Two lengths of DN100 coolant pipe meet end to end inside a split metal housing. This ring seals the joint.

Measured from the middle of the joint:
- The pipes are 114.3 mm outside. Each starts 1.5 mm from the middle and has a smooth band out to 17.4 mm.
- The housing's room is 135 mm in diameter and 30 mm wide at its crown, widening to 36 mm at 118 mm diameter. Its corners have 2.5 mm radii.
- The housing's two halves stay 1.5 mm apart when tightened.
- Coolant is 25% propylene glycol at 5 to 65 °C, 10 bar working and 15 bar proof. Sealing must not depend on bolt force alone.
- It is fitted by hand over a pipe end.
- 900 a year.

Pressure should do the sealing, so I choose a hollow C-section open toward the pipe gap. Coolant enters between the lips and presses them onto the pipes. EPDM suits glycol and this temperature range.

The lips are bored 111.9 mm, which gives 1.2 mm of bite a side and only 2% stretch, so the ring goes on by hand. Each lip lies from 5 to 16 mm off the middle, wholly on the smooth band. The outside is 136 mm, so the housing squeezes the crown by 0.5 mm all round. The crown is 2.8 mm thick, enough to bridge the 1.5 mm gap between the halves.

It is compression moulded. Two plates form the outside and the lip faces, and a loose core disc forms the hollow. The 10 mm opening between the lips lets the ring be stripped off that disc, and no flash line crosses the sealing faces.

CAD program (FreeCAD, mm):

```python
"""Coupling gasket. A C-section whose two lips bear on the pipes' smooth bands; the halves press on its crown."""

import FreeCAD as App
import Part
from FreeCAD import Vector

HEADER_D = 114.3
ROOM_W = 36
ROOM_CROWN_W = 30
ROOM_R = 2.5
GASKET_D, GASKET_WALL, LIP_GAP, LIP_BITE = 136, 2.8, 10, 1.2


def section(*points):
    """Half the section of a round piece, from (diameter, z) corners."""
    corners = [Vector(d / 2, 0, z) for d, z in points]
    return Part.Face(Part.makePolygon(corners + corners[:1]))


HEEL, CROWN, LIP_D = ROOM_W / 2 - 1, ROOM_CROWN_W / 2, HEADER_D - 2 * LIP_BITE


def make_gasket_core():
    """The gasket's hollow, and the gap between its lips."""
    side = [(0, LIP_GAP / 2), (LIP_D + 4, LIP_GAP / 2), (LIP_D + 2 * GASKET_WALL, HEEL - GASKET_WALL), (GASKET_D - 2 * GASKET_WALL, CROWN - GASKET_WALL)]
    return section(*side, *[(d, -z) for d, z in reversed(side)]).revolve(Vector(0, 0, 0), Vector(0, 0, 1), 360)


side = [(GASKET_D, CROWN), (HEADER_D + 2, HEEL), (LIP_D, HEEL - 1)]
gasket = section(*side, *[(d, -z) for d, z in reversed(side)]).revolve(Vector(0, 0, 0), Vector(0, 0, 1), 360)
gasket = gasket.cut(make_gasket_core())
crown_edges = [e for e in gasket.Edges if isinstance(e.Curve, Part.Circle) and abs(e.Curve.Radius - GASKET_D / 2) < 1e-4]
gasket = gasket.makeFillet(ROOM_R, crown_edges)

result = gasket
Part.show(result)
```
